Needed: the lever that ends the swing of the delivery robot's bogie, 20° up and 20° down from level. It sits inside the tub on the bogie's shaft; 40 a year.

Datum is the shaft's centre. The shaft offers a hexagon 22 mm across flats, which we can clock to suit you, and 10 mm of length between a ring and a nut. Both stops are 30 mm rubber pads with flat steel caps. The lower cap faces up, 19 mm below the shaft and centred 74.5 mm ahead of it. The upper cap faces down, 51 mm above and 62.8 mm ahead. Along the shaft, both caps are centred 3 mm outboard of the middle of the lever's 10 mm. A fixed tie rod, 12 mm in diameter, crosses 27 mm ahead and 23 mm up, and the lever must pass under it throughout.

With one wheel off the ground, the shaft brings 26 N m onto either stop.

The two stops fix the tip: a round nose of 10 mm radius, 75 mm from the shaft and 13° above the level line when the bogie is level. Being round, it meets both flat caps squarely, and seen from the side at their centres. Along the shaft it bears from 8 mm inboard of their centres to 2 mm outboard, well within the 30 mm pads.

A straight arm to that nose would hit the tie rod at the top of the swing. I crank it: it runs out low from the hub and then rises to the nose, which leaves about 4 mm under the rod.

26 N m gives some 350 N at the lower stop and 410 N at the upper. The arm's neck, about 10.5 mm high and 10 mm thick, sees roughly 55 MPa, low for 6061 under repeated blows. The hub is 42 mm in diameter and keeps 8 mm of metal outside the hexagon's corners. The hexagon has 0.15 mm of clearance, so the lever slides on by hand. All this is one flat outline, laser cut from 10 mm plate.

The model, in build123d:

```python
"""Stop lever."""

import functools
import math
from build123d import *

TYRE_R = 100
BOGIE_SWING = 20
PLATE_T = 3
FLOOR_Z = 58
LEVER_T = 10
LEVER_R = 75
LEVER_NOSE = 10
LEVER_HUB = 21
LEVER_HEX = 22
LEVER_ARM = [(0, -LEVER_HUB, 0), (40, -17, 14), (58, 4, 14), (73, 9, 0), (68, 25, 0), (42, 2, 10), (0, 2, 0)]  # cranked under the front tie rod
STOP_H = 20
part = functools.cache


def outline(corners, grow=0):
    """A sketch through (x, y, radius) corners, grown by so much all round."""
    with BuildSketch() as sketch:
        points = [c[:2] for c in corners]
        turning = sum(a[0] * b[1] - a[1] * b[0] for a, b in zip(points, points[1:] + points[:1]))
        Polygon(*(points if turning > 0 else points[::-1]), align=None)
        for x, y, *radius in corners:
            if any(radius):
                fillet(sketch.vertices().sort_by_distance((x, y, 0))[0], radius[0])
        if grow:
            offset(amount=grow)
    return sketch.sketch


def polar(radius, angle):
    return radius * math.cos(math.radians(angle)), radius * math.sin(math.radians(angle))


LEVER_RISE = BOGIE_SWING + math.degrees(math.asin((FLOOR_Z + PLATE_T + STOP_H + LEVER_NOSE - TYRE_R) / LEVER_R))  # with the bogie level


@part
def make_stop_lever():
    """It points ahead; its round nose lands on the steel cap of a rubber stop at each end of the swing."""
    with BuildPart() as lever:
        with BuildSketch() as shape:
            add(outline(LEVER_ARM))
            Circle(LEVER_HUB)
            with Locations(polar(LEVER_R, LEVER_RISE)):
                Circle(LEVER_NOSE)
            fillet(shape.vertices().sort_by_distance((LEVER_HUB, LEVER_ARM[-1][1], 0))[0], 5)
            add(hexagon(LEVER_HEX + 0.15), mode=Mode.SUBTRACT)
        extrude(amount=LEVER_T)
    return lever.part


def hexagon(across_flats):
    with BuildSketch() as shape:
        RegularPolygon(across_flats / 2, 6, major_radius=False)
    return shape.sketch


result = make_stop_lever()
```
